Please design the piece that joins a 60 mm frame servo to the end block of a linear slide and houses the coupling. Measure from the end block's face toward the motor, and from the screw's axis.

The block has a 40 mm bore for centring, free to only 2.45 mm below the face, where the heads of the bearing retainer's screws begin, and four M4 threads on a 70 circle at 45 degrees. The screw's lock nut, 19 across, stands out to 4 mm. The coupling, 29 across, lies from 6 to 37.4. Its clamp screws, at 11.4 and 32, are turned from above. The motor has a 50 mm pilot, four M5 screws on a 70 circle at 45 degrees and a 30 mm shaft, whose tip must lie at 18. A cover, fixed by two M3 screws at ±26.5, closes the access opening.

The bed is 32 below the axis. Peak torque is 3.8 N m. Workshop air; 1,000 a year.

The shaft's tip at 18 and its 30 mm length put the motor's face at 48, which is the bracket's length. A 62 mm square section stays 1 mm off the bed.

A 39.98 mm spigot centres it on the block, and a 50 mm pocket 4 mm deep centres the motor. The 35 mm bore clears the coupling by 3 mm all round.

Between a 9.5 mm plate and an 11.5 mm motor flange I cut a 27 mm opening, which lets a key reach both clamp screws. The top is cut down 15 mm over that length as a seat for the cover, and the underside 11 mm, so that all four M4 heads have room. Both screw patterns share one circle and angle, so a 3 mm key passes through the M5 threads to the M4 heads behind.

It is milled from 6061-T6 square bar, since nearly every face carries a fit, a seat or a thread.

The part in build123d (millimetres):

```python
"""Motor bracket. Origin on the axis, in the face on the drive block; the motor is at -y."""

import math
from build123d import *

PITCH = {2.5: 0.45, 3: 0.5, 4: 0.7, 5: 0.8, 6: 1}
TAP_DRILL = {2.5: 2.05, 3: 2.5, 4: 3.3, 5: 4.2, 6: 5}
CLEAR = {2.5: 2.9, 3: 3.4, 4: 4.5, 5: 5.5}
LEAD_IN, BORE_LEAD_IN = 0.3, 0.5
AXIS_Z = 32
BLOCK_W = 62
BLOCK_R = 3
BLOCK_TAP = 8
PILOT_D = 40
SPIGOT_L = 2
SPIGOT_D = PILOT_D - 0.02
BRACKET_L, BRACKET_PLATE, WINDOW_L = 48, 9.5, 27
MOTOR_PILOT = 50
MOTOR_PILOT_DEEP = 4
MOTOR_PCD = 70
BRACKET_BORE, WINDOW_W, WINDOW_R = 35, 38, 4.5
LID_H, RELIEF_H = 15, 11
LID_SCREW_X = 26.5
WINDOW_Y = BRACKET_PLATE + WINDOW_L / 2
MOTOR_FLANGE = BRACKET_L - BRACKET_PLATE - WINDOW_L


def sin(degrees):
    return math.sin(math.radians(degrees))


def cos(degrees):
    return math.cos(math.radians(degrees))


def tan(degrees):
    return math.tan(math.radians(degrees))


def four(a, b):
    return [(a, b), (-a, b), (-a, -b), (a, -b)]


SIDES = (1, -1)
MOTOR_HOLES = [(x, AXIS_Z + z) for x, z in four(MOTOR_PCD / 2 * cos(45), MOTOR_PCD / 2 * sin(45))]
X, Y, Z = Vector(1, 0, 0), Vector(0, 1, 0), Vector(0, 0, 1)
UP = (Align.CENTER, Align.CENTER, Align.MIN)
DOWN = (Align.CENTER, Align.CENTER, Align.MAX)


def across(y):
    """The plane across the axis at y: its sketches are in x and z, and it faces the motor."""
    return Plane((0, y, 0), X, -Y)


def facing(normal, points):
    """Places for holes in a face with this outward normal."""
    return Locations(*[Plane(p, z_dir=normal).location for p in points])


def sunk(size, d):
    """A 90 degree chamfer or countersink, size across, at the mouth of a hole d."""
    Cone(d / 2, size / 2, (size - d) / 2, align=DOWN, mode=Mode.SUBTRACT)


def bored(d, depth, lead=0):
    Cylinder(d / 2, depth, align=DOWN, mode=Mode.SUBTRACT)
    if lead:
        sunk(d + 2 * lead, d)


def drilled(d, depth):
    bored(d, depth)
    with Locations((0, 0, -depth)):
        Cone(0, d / 2, d / 2 / tan(59), align=DOWN, mode=Mode.SUBTRACT)


def tapped(d, depth):
    drilled(TAP_DRILL[d], depth + 3 * PITCH[d])
    bored(d, depth)


with BuildPart() as bracket:
    with BuildSketch(across(0)):
        RectangleRounded(BLOCK_W, BLOCK_W, BLOCK_R)
    extrude(amount=BRACKET_L)
    with BuildSketch(across(0)):
        Circle(SPIGOT_D / 2)
    extrude(amount=-SPIGOT_L)
    chamfer(bracket.faces().sort_by(Axis.Y)[-1].edges(), LEAD_IN)
    with Locations((0, -WINDOW_Y, BLOCK_W / 2)):  # seat of the coupling cover
        Box(BLOCK_W, WINDOW_L, LID_H, align=DOWN, mode=Mode.SUBTRACT)
    with Locations((0, -WINDOW_Y, -BLOCK_W / 2)):  # room for the lower screws
        Box(BLOCK_W, WINDOW_L, RELIEF_H, align=UP, mode=Mode.SUBTRACT)
    with BuildSketch():
        with Locations((0, -WINDOW_Y)):
            RectangleRounded(WINDOW_W, WINDOW_L, WINDOW_R)
    extrude(amount=BLOCK_W / 2, mode=Mode.SUBTRACT)
    with facing(-Y, [(0, -BRACKET_L, 0)]):
        bored(BRACKET_BORE, BRACKET_L + SPIGOT_L)
        bored(MOTOR_PILOT, MOTOR_PILOT_DEEP, BORE_LEAD_IN)
    with facing(-Y, [(x, -BRACKET_L, z - AXIS_Z) for x, z in MOTOR_HOLES]):
        bored(5, MOTOR_FLANGE)  # M5, for the motor
    with facing(Y, [(x, 0, z - AXIS_Z) for x, z in MOTOR_HOLES]):
        bored(CLEAR[4], BRACKET_PLATE)
    with facing(Z, [(s * LID_SCREW_X, -WINDOW_Y, BLOCK_W / 2 - LID_H) for s in SIDES]):
        tapped(3, BLOCK_TAP)

result = bracket.part
```
